The fold joint of a stand-on trike has two pivots, one for the frame's knuckle and one for its latch, and the same pin is to serve both. Each pin crosses two steel plates, 6 mm thick and 50 mm apart inside, with reamed 16 mm holes, and the parts between them turn on it in 16 mm bores. The worst load is 14 kN from a latch arm 20 mm wide, whose middle lies 13.5 mm from the middle of one plate's thickness. Cables leave 8 mm free outside one plate and 25 mm outside the other; the joint gets wet and salty, must come apart for service, and takes 400 pins a year.

Bending decides the steel. The nearer plate takes about 10.6 kN, and the moment under the latch arm peaks at about 118 N·m. On a 16 mm pin that is 118,000/399 = 295 MPa, so I choose 42CrMo4.

The journal is 15.96 mm: it slides through both reamed plates and still turns freely. A 24 mm head, 5 mm thick, fits the side with 8 mm of room. The other end steps down to M12 and stands 20 mm out, for a washer and locknut, so the pin comes out once the nut is off, with the cables on both sides held aside: the nut, 14 mm high, reaches 34 mm out as it leaves the thread, where 25 mm are free, and the pin can move only 3 mm before its head meets the cables there; its round head has to be gripped meanwhile.

The journal stops 0.5 mm inside the outer face of the second plate. The washer therefore seats on the plate and not on the pin's shoulder.

It is turned from bar, with a centre hole in the threaded end to support it in the lathe. Bare, this steel would rust in the wet and salt and seize in its bores, so the pin is then zinc plated, 0.008 mm thick; the journal's 15.96 mm is its size over the zinc.

The model, in CadQuery:

```python
"""Hinge pin."""

import math
import cadquery as cq

CENTRE_DEPTH = 2.5  # of the 60 degree centre holes for the tailstock


def tan(degrees):
    return math.tan(math.radians(degrees))


HINGE_PIN_D = 16
HINGE_CHEEK_T = 6
SPINE_W = 50
HINGE_GRIP = SPINE_W + 2 * HINGE_CHEEK_T
HINGE_PIN = [(22, -5), (24, -4), (24, 0), (HINGE_PIN_D - 0.04, 0), (HINGE_PIN_D - 0.04, HINGE_GRIP - 1), (HINGE_PIN_D - 1.04, HINGE_GRIP - 0.5), (12, HINGE_GRIP - 0.5), (12, HINGE_GRIP + 19), (10, HINGE_GRIP + 20)]


def half_section(outside, inside):
    """Half the section of a turned piece, from its (diameter, length) points, in the XZ plane."""
    points = [(d / 2, length) for d, length in [*outside, *reversed(inside)]]
    return cq.Workplane("XZ").polyline(points).close()


def turned(outside, inside):
    return half_section(outside, inside).revolve(360, (0, 0), (0, 1))


outside = HINGE_PIN

start, end = outside[0][1], outside[-1][1]

result = turned(outside, [(0, start), (0, end - CENTRE_DEPTH), (2 * CENTRE_DEPTH * tan(30), end)])
```
